A drone's nose camera tilts 90° between two fixed cheeks, and this piece is the rear half of its housing. The datum is the tilt axis, where the front half ends in a flat joint: a body 21.4 mm wide and 20 mm high, with two bosses at 4.2 mm right, 4.4 mm up and at 5.2 mm left, 3.6 mm down. The cheeks have 5.2 mm bores on the axis, from 12.9 mm out on each side, and inner faces at 11 mm. Four thin camera wires leave along the axis to the left. A drive wire, 0.8 mm thick, must hook into the right side 3.54 mm behind and 3.54 mm above the axis; it pulls or pushes with 0.7 N, and with 5.7 N if the drive stalls. A fixed wall stands 16.5 mm behind the axis. The yearly need is 100,000.

Splitting the housing on the tilt axis lets each half carry half of both trunnions, so the bearing journals need no side core. ABS, injection moulded, is enough for loads of a few newtons.

The shell has 1.1 mm walls and ends 9 mm behind the axis. Its rear corner then swings at a radius of about 13 mm and clears the wall at 16.5 mm. The trunnions are 5 mm across, for 0.2 mm of play in the cheeks, and reach 15.6 mm out. A 2.8 mm channel through them passes the camera's wires.

Two deep wells, 3.7 mm wide, let the screws enter from the back and leave 1.1 mm under their heads, so the screws grip the front half's bosses close to the joint. A 1 mm hole in the right wall takes the drive wire. It is 5 mm from the axis at 45°, which gives the wire an equal lever at both ends of the tilt.

CAD program (CadQuery, mm):

```python
"""Camera back."""

import math
import cadquery as cq

WALL = 1.1
CLEAR = 1.9
WELL = 3.7  # room for the screws' heads
CAMERA_HALF, CAMERA_HIGH, CAMERA_BACK = 10.7, 10, 9
BACK_ROWS, CAMERA_FACET = [(CAMERA_BACK, 10.3, 9.6)], 2.1  # y, half width and height
CAMERA_SCREWS = [(-4.2, 4.4), (5.2, -3.6)]
TRUNNION_D, TRUNNION_END, TRUNNION_BORE = 5, 15.6, 2.8
CRANK = 5
CRANK_ANGLE = 45
LINK_HOLE = 1
CRANK_PIN = (CRANK * math.cos(math.radians(CRANK_ANGLE)), CRANK * math.sin(math.radians(CRANK_ANGLE)))


def lean(height, draft):
    return abs(height) * math.tan(math.radians(draft))


def outline(half, high, inset=0):
    """The body's faceted section, with every edge moved in by inset."""
    w, h = half - inset, high - inset
    f = CAMERA_FACET - inset * (2 - math.sqrt(2))
    points = [(w - f, -h), (w, f - h), (w, h - f), (w - f, h), (f - w, h), (-w, h - f), (-w, f - h), (f - w, -h)]
    return cq.Sketch().polygon(points + points[:1]).vertices().fillet(1.6 - inset)


def pegs(places, d, y0, y1, draft):
    """Round bosses or holes, d across at y0, that narrow toward y1."""
    height = y1 - y0
    peg = cq.Solid.makeCone(d / 2, d / 2 - lean(height, draft), height, cq.Vector(0, 0, 0), cq.Vector(0, 0, -1))
    return (
        cq.Workplane("XZ", origin=(0, y0, 0))
        .pushPoints(places)
        .eachpoint(lambda loc: peg.moved(loc), useLocalCoordinates=True)
    )


def camera_skin(inset=0):
    """The half of the camera's body from the tilt axis to its back."""
    rows = [(0, CAMERA_HALF, CAMERA_HIGH), *BACK_ROWS]
    share = 1 - inset / CAMERA_BACK
    sections = [outline(half, high, inset).moved(cq.Location((0, 0, -at * share))) for at, half, high in rows]
    return cq.Workplane("XZ").placeSketch(*sections).loft()


trunnions = (
    cq.Workplane("YZ")
    .circle(TRUNNION_D / 2)
    .extrude(TRUNNION_END, both=True)
    .faces("|X")
    .edges()
    .chamfer(0.3)
    .intersect(cq.Workplane("XY").box(2 * TRUNNION_END + 2, TRUNNION_D, 2 * TRUNNION_D, centered=(True, False, True)))
)

back = (
    camera_skin()
    .union(trunnions)
    .cut(camera_skin(WALL))
    .cut(cq.Workplane("YZ").circle(TRUNNION_BORE / 2).extrude(TRUNNION_END + 1, both=True))
)

back = (
    back.union(pegs(CAMERA_SCREWS, WELL + 2, 0, CAMERA_BACK - 0.5, -0.6))
    .cut(pegs(CAMERA_SCREWS, WELL, WALL, CAMERA_BACK + 1, -0.6))
    .cut(cq.Workplane("XZ").pushPoints(CAMERA_SCREWS).circle(CLEAR / 2).extrude(-WALL))
)

# the tilt link hooks in here
back = back.cut(
    cq.Workplane("YZ", origin=(-CAMERA_HALF - 1, 0, 0))
    .center(*CRANK_PIN)
    .circle(LINK_HOLE / 2)
    .extrude(CAMERA_HALF + 1 - 8.5)
)

result = back
```
